Side wall, left, for the screen head on top of a robot's column. One per robot, so 150 a year.

Coordinates are from the middle of the column's top front edge: y rearward, z up. In side view the head's corners are (0, 0), (−7, 57), (61, 235), (106, 235) and (58, −5). The front sheet is bent to R3 outside at the second and third corners, and its ends must be hidden by this part. A flat back plate runs between the last two corners.

In front view the outer face stands 100 mm from the middle at z 0, where it meets the column's side. It reaches 107 mm at z 72 and goes straight up from there.

A push of 400 N on the screen is shared by both cheeks. No switches or sockets go on this side. The neighbouring sheets are thin steel, and the whole head is in plain view.

The flared and the upright part can be had from one sheet, so there is no seam in the visible side. I use 1.5 mm DC01: it bends cleanly and welds to the thin sheets around it.

The blank is laser-cut and creased once, by 5.6°, at z 72. Below the crease it flares outward from the column; above it stands upright. The crease has a 3 mm outside radius.

Its outline follows the head's outer side view, including the R3 corners. It therefore covers the ends of the front sheet, and the weld lies on the rim, where it can be ground flush.

For strength I take the foot, 58 mm deep. Half the push, 200 N at the head's full 235 mm, gives 47 N m. On the cheek alone, at 0.84 cm³, that is 56 MPa, before front and back plates help. There are no openings.

The part in build123d (millimetres):

```python
"""Head left cheek."""

import math
from build123d import *

def sin(degrees):
    return math.sin(math.radians(degrees))


def cos(degrees):
    return math.cos(math.radians(degrees))


def tan(degrees):
    return sin(degrees) / cos(degrees)


BUTTON_HOLE = 19.2
LEAN = 5
COLUMN_D = 58
COLUMN_T = 1.5
HEAD_HALF, HEAD_NECK, HEAD_FLARE, HEAD_R = 107, 100, 72, 3
CHIN_TILT, CHIN_L, FACE_TILT, FACE_L, HEAD_TOP_D = 7, 57.5, 21, 191, 45
CHIN = (-CHIN_L * sin(CHIN_TILT), CHIN_L * cos(CHIN_TILT))
FLARE = math.degrees(math.atan((HEAD_HALF - HEAD_NECK) / HEAD_FLARE))
HEAD_BUTTON_Y = 38
HEAD_SIDE = [(0, 0), CHIN, (CHIN[0] + FACE_L * sin(FACE_TILT), CHIN[1] + FACE_L * cos(FACE_TILT)),
             (CHIN[0] + FACE_L * sin(FACE_TILT) + HEAD_TOP_D, CHIN[1] + FACE_L * cos(FACE_TILT)), (COLUMN_D * cos(LEAN), -COLUMN_D * sin(LEAN))]
HEAD_H = HEAD_SIDE[2][1]
CUT = Mode.SUBTRACT


def walk(start, heading, moves, left=0.0):
    """Edges along straights and (radius, degrees to the left), shifted to the left; and the end with its heading."""
    at, edges = Vector(*start) + Vector(-sin(heading), cos(heading)) * left, []
    for move in moves:
        if isinstance(move, tuple):
            radius = math.copysign(move[0], move[1]) - left
            centre = at + Vector(-sin(heading), cos(heading)) * radius
            middle, end = (centre + Vector(sin(heading + a), -cos(heading + a)) * radius for a in (move[1] / 2, move[1]))
            edges.append(Edge.make_three_point_arc(at, middle, end))
            heading += move[1]
        else:
            end = at + Vector(cos(heading), sin(heading)) * move
            edges.append(Edge.make_line(at, end))
        at = end
    return edges, at, heading


def band(start, heading, moves, near, far):
    """The strip between two lines that run to the left of a walk: the section of a bent sheet."""
    a, b = (walk(start, heading, moves, left)[0] for left in (near, far))
    return Face(Wire([*a, Edge.make_line(a[-1] @ 1, b[-1] @ 1), *b, Edge.make_line(b[0] @ 0, a[0] @ 0)]))


def holes(plane, places, d, depth):
    """Round holes that go in against the plane's normal."""
    return [Solid.make_cylinder(d / 2, depth, Plane(plane.from_local_coords(place), z_dir=-plane.z_dir)) for place in places]


def facing(point, normal):
    """A panel's outer face: z points out of it, and y upward."""
    return Plane(point, x_dir=Vector(0, 0, 1).cross(Vector(normal)), z_dir=normal)


def right_cheek_face(height):
    return facing((-HEAD_NECK - height * tan(FLARE), HEAD_BUTTON_Y, height), (-cos(FLARE), 0, -sin(FLARE)))


CHIN_BEND, BROW_BEND = CHIN_TILT + FACE_TILT, 90 - FACE_TILT
CHIN_LEG, BROW_LEG = HEAD_R * tan(CHIN_BEND / 2), HEAD_R * tan(BROW_BEND / 2)
HEAD_WALK = (0, 0), 90 + CHIN_TILT, [CHIN_L - CHIN_LEG, (HEAD_R, -CHIN_BEND), FACE_L - CHIN_LEG - BROW_LEG, (HEAD_R, -BROW_BEND), HEAD_TOP_D - BROW_LEG]
side = 1
buttons = []

moves = [2 * HEAD_FLARE / cos(FLARE) - HEAD_R * tan(FLARE / 2), (HEAD_R, side * FLARE), HEAD_H]
edges, top, _ = walk(*HEAD_WALK)
with BuildPart() as cheek:
    extrude(Plane.XZ * band((side * (2 * HEAD_NECK - HEAD_HALF), -HEAD_FLARE), 90 - side * FLARE, moves, 0, side * COLUMN_T), HEAD_H, both=True)
    extrude(Plane.YZ * Face(Wire(edges + Wire.make_polygon([top, HEAD_SIDE[4], HEAD_SIDE[0]], close=False).edges())), HEAD_H, both=True, mode=Mode.INTERSECT)
    for height in buttons:
        add(holes(right_cheek_face(height), [(0, 0)], BUTTON_HOLE, COLUMN_T), mode=CUT)

result = cheek.part
```
